When a fuse link blows, a spring-driven pin shoots out of one end. This part closes that end and carries the pin's housing on the axis. Depths are from the outer end of the surrounding copper barrel, which is silver-plated.

- Barrel bore 43 mm; its wall is rolled in over this part at 4 mm inside radius.
- Four copper tabs, 0.8 mm thick, end 10.8 mm deep against the bore and can support this part.
- Housing: brass tube, 14 mm outside, front end 1.8 mm deep, fitted empty. A groove is rolled into it later, from about 5 mm deep.
- A 35 mm paper label lies 0.7 mm deep, clear of the pin's tip at 1.2 mm.
- Take 80 N inward on the housing, and arc pressure from inside.
- Conduct the striker's firing current from housing to barrel.
- Outdoors, -25 °C to about 90 °C; sand inside must not leak.
- Yearly need: 30,000.

Holding a thin tube square and tight is the main task here. A plain hole in 0.8 mm sheet would give the joint only 0.8 mm of length. The hole is therefore flanged inward to a socket 3 mm deep, with a 14.1 mm bore that leaves 0.05 mm all round for braze. It goes no deeper, because the tube turns away there into its rolled groove. About 1.5 mm of parallel joint remains beside that groove, and 80 N loads it to 80/(π × 14 × 1.5) = 1.2 MPa.

The lid is copper, drawn from a pierced blank, and silver-plated after brazing. It conducts the firing current and matches the barrel.

A dish 1.5 mm deep lets the tube's front stand 0.4 mm above its floor and still lie below the label, which sticks to the flat ring around it. The 4 mm outer corner fits the rolled barrel. The 10 mm skirt ends 0.1 mm from the tabs, which back it against the 80 N push.

CAD program (FreeCAD, mm):

```python
"""Striker lid. The housing is brazed into its socket.

z = 0 is the flat ring's outer face, 0.7 mm deep in the barrel; +z points out of the link.
"""

import FreeCAD as App
import Part
from FreeCAD import Vector
import math

CONTACT_D = 45
CAP_T = 1
NOSE_R = 5
LID_T, LID_L, LID_PLAY = 0.8, 10, 0.1  # the play takes the sealant
DISH_D, DISH_FLOOR_D, DISH_DEPTH = 27, 22, 1.5
SOCKET_L, SOCKET_PLAY = 3, 0.1  # the play takes the braze
HOUSING_D = 14
LID_R = (CONTACT_D - LID_PLAY) / 2 - CAP_T
LID_WALL = [(0, -DISH_DEPTH), (DISH_FLOOR_D / 2, -DISH_DEPTH, 2 * LID_T), (DISH_D / 2, 0, 3 * LID_T),
            (LID_R, 0, NOSE_R - CAP_T), (LID_R, -LID_L)]
SOCKET_R = (HOUSING_D + SOCKET_PLAY) / 2
SOCKET_WALL = [(SOCKET_R, -DISH_DEPTH - SOCKET_L), (SOCKET_R, -DISH_DEPTH, 1.5 * LID_T), *LID_WALL[1:]]
wall = SOCKET_WALL
thickness = LID_T


def wall_edges(inset):
    """Edges of the wall's rounded line, moved by inset to its right, and their two end points."""
    points = [Vector(p[0], 0, p[1]) for p in wall]
    ways = [(b - a).normalize() for a, b in zip(points, points[1:])]

    def moved(point, way):
        return point + Vector(0, 1, 0).cross(way) * inset

    first = start = moved(points[0], ways[0])
    last = moved(points[-1], ways[-1])
    edges = []
    for corner, p, a, b in zip(points[1:-1], wall[1:-1], ways, ways[1:]):
        radius = p[2]
        half = a.getAngle(b) / 2
        tangent = radius * math.tan(half)
        middle = corner + (b - a).normalize() * (radius / math.cos(half) - radius)
        arc = [moved(corner - a * tangent, a),
               moved(middle, (a + b).normalize()),
               moved(corner + b * tangent, b)]
        edges += [Part.LineSegment(start, arc[0]).toShape(), Part.Arc(*arc).toShape()]
        start = arc[2]
    edges.append(Part.LineSegment(start, last).toShape())
    return edges, first, last


outer, outer_first, outer_last = wall_edges(0)
inner, inner_first, inner_last = wall_edges(thickness)
ends = [Part.LineSegment(outer_first, inner_first).toShape(),
        Part.LineSegment(outer_last, inner_last).toShape()]
profile = Part.Face(Part.Wire(Part.sortEdges(outer + inner + ends)[0]))
shell = profile.revolve(Vector(0, 0, 0), Vector(0, 0, 1), 360)

result = shell
Part.show(result)
```
